A small solar car that pupils build needs a deck to carry all its other pieces. Datum: centre of the deck's underside, y to the rear, z up.

- Four axle brackets bear on the underside. Each takes two 2.3 mm tapping screws from below, at x = ±35 and y = ±37.5 and ±42.5. They reach z = 3.2.
- Adhesive pads on top: motor mount, 20 × 20, from y = 24.8 to 44.8; panel, 50 × 5, centred at y = -42.5, and 20 × 8, centred at y = -14.
- Pupils add parts with the same screws on a 5 mm square grid.
- Room: hubs start at x = ±43.7, and fan blades pass behind y = 48.4.
- Load: 50 N down at mid-width, between y = 13 and 25. The axles are at y = ±40. A screw may be pulled with 30 N.
- Up to 60 °C in the sun; light, as the fan is weak.
- 100,000 a year, from a mould without side slides.

The deck is mostly a field of screw holes, so it is moulded in ABS with a pin for each hole. ABS stays stiff at 60 °C.

It measures 75 × 90 mm, which puts the bracket screws 2.5 mm from its edges and keeps it clear of hubs and blades. The 1.9 mm holes give a 2.3 mm screw 0.2 mm of bite a side. A second grid in the middles of the squares lets parts sit half a step over. The 476 holes also save about 3.5 g.

The thickness is 2.5 mm. With 50 N at y = 12.5 the moment is 902 N·mm, and a row of 15 holes leaves 46.5 mm of width: 19 MPa on average, against a yield of about 40 at room temperature and only about 28 at 60 °C. Hole edges see more and need a test at 60 °C.

Four windows of 5.5 × 9.5 mm lie near the long edges. Holes that would leave less than 0.8 mm beside them are omitted. The rim and windows have 1° of draft, and the top edge is rounded by 0.4 mm.

The part in FreeCAD (millimetres):

```python
"""Chassis plate."""

import math

import FreeCAD as App
import Part
from FreeCAD import Vector

DRAFT = 1
PLATE_W, PLATE_L, PLATE_T, PLATE_CORNER, PLATE_EDGE = 75, 90, 2.5, 1.5, 0.4
GRID, COLUMNS, ROWS, GRID_HOLE_D = 5, 15, 18, 1.9
SLOT_W, SLOT_L, SLOT_X, SLOT_Y, SLOT_CORNER, SLOT_WEB = 5.5, 9.5, 29.75, 25, 0.7, 0.8


def grid_locations(columns, rows):
    """Points of a grid centred on the origin."""
    return [
        Vector((i - (columns - 1) / 2) * GRID, (j - (rows - 1) / 2) * GRID, 0)
        for i in range(columns)
        for j in range(rows)
    ]


def grid_holes():
    """Both grids of the plate, less the holes that would break into a window."""
    spots = grid_locations(COLUMNS, ROWS) + grid_locations(COLUMNS - 1, ROWS - 1)
    keep = GRID_HOLE_D / 2 + SLOT_WEB
    return [s for s in spots if abs(abs(s.x) - SLOT_X) > SLOT_W / 2 + keep or abs(abs(s.y) - SLOT_Y) > SLOT_L / 2 + keep]


def rounded_rectangle(width, length, corner, z):
    """Wire of a rectangle with round corners, centred on the Z axis."""
    x, y = width / 2 - corner, length / 2 - corner
    up = Vector(0, 0, 1)
    return Part.Wire([
        Part.makeCircle(corner, Vector(x, y, z), up, 0, 90),
        Part.makeLine(Vector(x, y + corner, z), Vector(-x, y + corner, z)),
        Part.makeCircle(corner, Vector(-x, y, z), up, 90, 180),
        Part.makeLine(Vector(-x - corner, y, z), Vector(-x - corner, -y, z)),
        Part.makeCircle(corner, Vector(-x, -y, z), up, 180, 270),
        Part.makeLine(Vector(-x, -y - corner, z), Vector(x, -y - corner, z)),
        Part.makeCircle(corner, Vector(x, -y, z), up, 270, 360),
        Part.makeLine(Vector(x + corner, -y, z), Vector(x + corner, y, z)),
    ])


def drafted_block(width, length, corner):
    """Rounded block as thick as the plate, narrowing upwards by the draft."""
    inset = PLATE_T * math.tan(math.radians(DRAFT))
    bottom = rounded_rectangle(width, length, corner, 0)
    top = rounded_rectangle(width - 2 * inset, length - 2 * inset, corner - inset, PLATE_T)
    return Part.makeLoft([bottom, top], True, True)


holes = grid_holes()
plate = drafted_block(PLATE_W, PLATE_L, PLATE_CORNER)
top_edges = [e for e in plate.Edges if e.CenterOfMass.z > PLATE_T - 0.01]
plate = plate.makeFillet(PLATE_EDGE, top_edges)

slot = drafted_block(SLOT_W, SLOT_L, SLOT_CORNER)
plate = plate.cut([slot.translated(Vector(x, y, 0)) for x in (-SLOT_X, SLOT_X) for y in (-SLOT_Y, SLOT_Y)])
plate = plate.cut([Part.makeCylinder(GRID_HOLE_D / 2, PLATE_T, s) for s in holes])

result = plate
Part.show(result)
```
